Inside a robot's turning shoulder, a 13 mm cable bundle rises from the waist and has to be tied high up, so that the coil below it can take the twist.

Zero is the waist axis on the top face of the turning hub. The tie belongs 98 mm up, with the bundle's near side 15 mm from the axis. The only fixing is an M4 thread in the hub, 36 mm from the axis on that same side. Between thread and axis stand two M4 screw heads, 7 mm across, 21 mm from the axis and 8.8 mm either side of the line. A cable tube's collar, 25.8 mm across, surrounds the axis.

Higher up, the shoulder's neck is 61 mm wide inside. Allow for 5 N from the bundle in any direction. Yearly need: 1,000.

The tie is high and the screw is low and to one side, so this is an L: a strip of DC01, laser cut, bent once and zinc plated.

The foot has to pass between the two screw heads, which leave 10.6 mm. I make the strip 10 mm wide. The upright's face stands 21 mm from the screw, so it is 15 mm from the axis and 2 mm clear of the collar.

At the bend, 5 N acting 98 mm up gives 490 N mm. In 2.5 mm sheet that is 490 / (10 × 2.5² / 6) = 47 MPa; 1.5 mm sheet would see 131 MPa, close to the yield of soft steel. The inside bend radius equals the thickness.

At 98 mm the strip narrows to 6 mm over a length of 6 mm, which keeps the tie from sliding.

The model, in build123d:

```python
"""Tie post. Origin at its M4 screw, on the hub's top face; x runs toward the waist axis, which lies at x = 36, and z runs up."""

import math
from collections import namedtuple
from build123d import *

LEAD_IN = 0.5
GATE_STUB = 3.5
PITCH = {2.5: 0.45, 3: 0.5, 4: 0.7, 5: 0.8, 6: 1, 8: 1, 10: 0.75}  # M8 and M10 are fine threads
CLEAR = {2.5: 2.9, 3: 3.4, 4: 4.5, 5: 5.5, 8: 9}
DRILL_POINT, MOUTH = 140, 0.3  # degrees; chamfer of a reamed hole
TAKE_UP = 3


def ring(pcd, count, start=None, centre=(0, 0)):
    """Evenly spaced places on a circle; without a start angle they straddle the first axis."""
    angles = [math.radians((180 / count if start is None else start) + 360 * k / count) for k in range(count)]
    return [(centre[0] + pcd / 2 * math.cos(a), centre[1] + pcd / 2 * math.sin(a)) for a in angles]


def polar(radius, angle, centre=(0, 0)):
    return ring(2 * radius, 1, angle, centre)[0]


def oblong(u0, v0, u1, v1, r):
    """The corner circles of a rounded rectangle."""
    return [(u0 + r, v0 + r, r), (u1 - r, v0 + r, r), (u1 - r, v1 - r, r), (u0 + r, v1 - r, r)]


CENTRE = [(0, 0)]
Facing = namedtuple("Facing", "what level stock", defaults=(GATE_STUB,))
Round = namedtuple("Round", "what d top floor spots island", defaults=(CENTRE, 0))
Seat = namedtuple("Seat", "what d top floor spots", defaults=(CENTRE,))  # bored H7 (over 100 across, finish-milled), with a lead-in
Pocket = namedtuple("Pocket", "what box r top floor")
Groove = namedtuple("Groove", "what centre radius width start end top floor")
Drilled = namedtuple("Drilled", "what d top depth spots flat", defaults=(CENTRE, False))
Reamed = namedtuple("Reamed", "what d top depth spots")
Tapped = namedtuple("Tapped", "what d top depth spots")
POST_SPOT = (0, -36)
PLATE_T = 2.5
TIE_REACH, TIE_W, POST_H, POST_Y = 36, 10, 98, -15  # reach of the flat that trims the foot, width of the strip, height of the tie, upright's face from the waist axis
SIDES = {"+X": (1, 0, 0), "-X": (-1, 0, 0), "+Y": (0, 1, 0), "-Y": (0, -1, 0), "+Z": (0, 0, 1), "-Z": (0, 0, -1)}
PLANES = {"X": Plane.YZ, "Y": Plane.XZ, "Z": Plane.XY}


def on_side(side, spot, level):
    u, v = spot
    return Vector({"X": (level, u, v), "Y": (u, level, v), "Z": (u, v, level)}[side[1]])


def arcs_round(circles, inset=0):
    """Start, middle and end of each arc of a band laid anticlockwise round circles (x, y, r)."""
    circles = [(x, y, r - inset) for x, y, r in circles]
    normals = [math.atan2(y1 - y0, x1 - x0) - math.acos((r0 - r1) / math.hypot(x1 - x0, y1 - y0))
               for (x0, y0, r0), (x1, y1, r1) in zip(circles, circles[1:] + circles[:1])]
    arcs = []
    for k, (x, y, r) in enumerate(circles):
        sweep = (normals[k] - normals[k - 1]) % math.copysign(2 * math.pi, r)
        arcs.append([polar(r, math.degrees(normals[k - 1] + share * sweep), (x, y)) for share in (0, 0.5, 1)])
    return arcs


def outline(circles, inset=0):
    """A sketch of tangent lines and arcs round the circles."""
    with BuildSketch() as sketch:
        if len(circles) == 1:
            with Locations(circles[0][:2]):
                Circle(circles[0][2] - inset)
        else:
            arcs = arcs_round(circles, inset)
            with BuildLine():
                for arc, following in zip(arcs, arcs[1:] + arcs[:1]):
                    ThreePointArc(*arc)
                    Line(arc[2], following[0])
            make_face()
    return sketch.face()


def turned(profile, blends=()):
    """A closed profile of (radius, z) revolved about z; blends: (index of a corner, radius)."""
    with BuildPart() as part:
        with BuildSketch(Plane.XZ) as section:
            with BuildLine():
                Polyline(*profile, close=True)
            make_face()
            for k, r in blends:
                fillet(section.vertices().sort_by_distance((*profile[k], 0))[0], r)
        revolve(axis=Axis.Z)
    return part.solid()


def rod(d, z0, z1, bore=0):
    return turned([(bore / 2, z0), (d / 2, z0), (d / 2, z1), (bore / 2, z1)])


def core_size(cut):
    """Diameter and depth of the drill that goes before a tap or reamer."""
    if isinstance(cut, Tapped):
        return round(cut.d - PITCH[cut.d], 1 if cut.d > 3 else 2), cut.depth + 2 * PITCH[cut.d]
    return round(cut.d - (0.2 if cut.d < 13 else 0.5), 1), cut.depth + 0.8


def hole_profile(cut):
    """Section of a round feature, with its mouth at z = 0."""
    r = cut.d / 2
    if isinstance(cut, Round):
        deep = -abs(cut.top - cut.floor)
        return [(cut.island / 2, 1), (r, 1), (r, deep), (cut.island / 2, deep)]
    if isinstance(cut, Seat):
        deep = -abs(cut.top - cut.floor)
        return [(0, 0), (r + LEAD_IN, 0), (r, -LEAD_IN), (r, deep), (0, deep)]
    point = 1 / math.tan(math.radians(DRILL_POINT / 2))
    if isinstance(cut, Drilled):
        return [(0, 0), (r, 0), (r, -cut.depth), (0, -cut.depth - (0 if cut.flat else r * point))]
    d, deep = core_size(cut)
    mouth = [(r + MOUTH, 0), (r, -MOUTH)] if isinstance(cut, Reamed) else [(r, 0)]
    return [(0, 0), *mouth, (r, -cut.depth), (d / 2, -cut.depth), (d / 2, -deep), (0, -deep - d / 2 * point)]


def groove_plan(cut):
    with BuildSketch() as plan:
        SlotArc(Edge.make_three_point_arc(*[polar(cut.radius, a, cut.centre) for a in (cut.start, (cut.start + cut.end) / 2, cut.end)]), cut.width)
    return plan.face()


def removed_by(side, cut):
    """The solids that one feature takes away."""
    if isinstance(cut, Facing):
        return [Plane(on_side(side, (0, 0), cut.level), z_dir=SIDES[side]) * rod(1000, 0, 20)]
    if isinstance(cut, (Pocket, Groove)):
        plan = outline(oblong(*cut.box, cut.r)) if isinstance(cut, Pocket) else groove_plan(cut)
        return [Solid.extrude(Pos(on_side(side, (0, 0), cut.floor)) * (PLANES[side[1]] * plan), on_side(side, (0, 0), cut.top - cut.floor))]
    tool = turned(hole_profile(cut))
    return [Plane(on_side(side, spot, cut.top), z_dir=SIDES[side]) * tool for spot in cut.spots]


def machine(cuts, frame=Pos()):
    """Takes the listed faces, seats and holes out of the part that is being built."""
    for side, features in cuts.items():
        for cut in features:
            add([frame * solid for solid in removed_by(side, cut)], mode=Mode.SUBTRACT)


def shape(corners, radius):
    """A polygon with rounded corners."""
    with BuildSketch() as sketch:
        Polygon(*corners, align=None)
        fillet(sketch.vertices(), radius)
    return sketch.face()


def pierced(face, holes=(), slots=()):
    """A flat with holes and slots along x, each given as (diameter, places)."""
    with BuildSketch() as flat:
        add(face)
        for d, spots in holes:
            with Locations(*spots):
                Circle(d / 2, mode=Mode.SUBTRACT)
        for d, spots in slots:
            with Locations(*spots):
                SlotCenterToCenter(TAKE_UP, d, mode=Mode.SUBTRACT)
    return flat.face()


def sheet(flat, thickness, cuts={}):
    with BuildPart() as part:
        extrude(flat, thickness, dir=SIDES["+Z"])
        machine(cuts)
    return part.part


def tie_flat(reach=TIE_REACH):
    """A tongue with a waist that keeps the cable tie in place."""
    wide, slim = TIE_W / 2, TIE_W / 2 - 2
    side = [(-6, -wide), (reach - 5, -wide), (reach - 3, -slim), (reach + 3, -slim), (reach + 4.5, -wide), (reach + 7.5, -wide)]
    return pierced(shape(side + [(u, -v) for u, v in side[::-1]], 1), [(CLEAR[4], CENTRE)])


POST_FOOT = POST_Y - POST_SPOT[1]  # from the screw to the outer face of the upright

with BuildPart() as post:
    with BuildSketch(Plane.XZ) as side:
        Polygon((-6, 0), (POST_FOOT, 0), (POST_FOOT, 20), (POST_FOOT - PLATE_T, 20), (POST_FOOT - PLATE_T, PLATE_T), (-6, PLATE_T), align=None)
        fillet(side.vertices().sort_by_distance((POST_FOOT - PLATE_T, PLATE_T, 0))[0], PLATE_T)
        fillet(side.vertices().sort_by_distance((POST_FOOT, 0, 0))[0], 2 * PLATE_T)
    extrude(amount=TIE_W / 2, both=True)
    extrude(tie_flat(), 20, dir=SIDES["+Z"], mode=Mode.INTERSECT)
    tongue = Plane((POST_FOOT, 0, 0), x_dir=SIDES["+Z"], z_dir=SIDES["-X"]) * sheet(tie_flat(POST_H), PLATE_T)
    add(tongue.solid().split(Plane.XY.offset(20)))

result = post.part
```
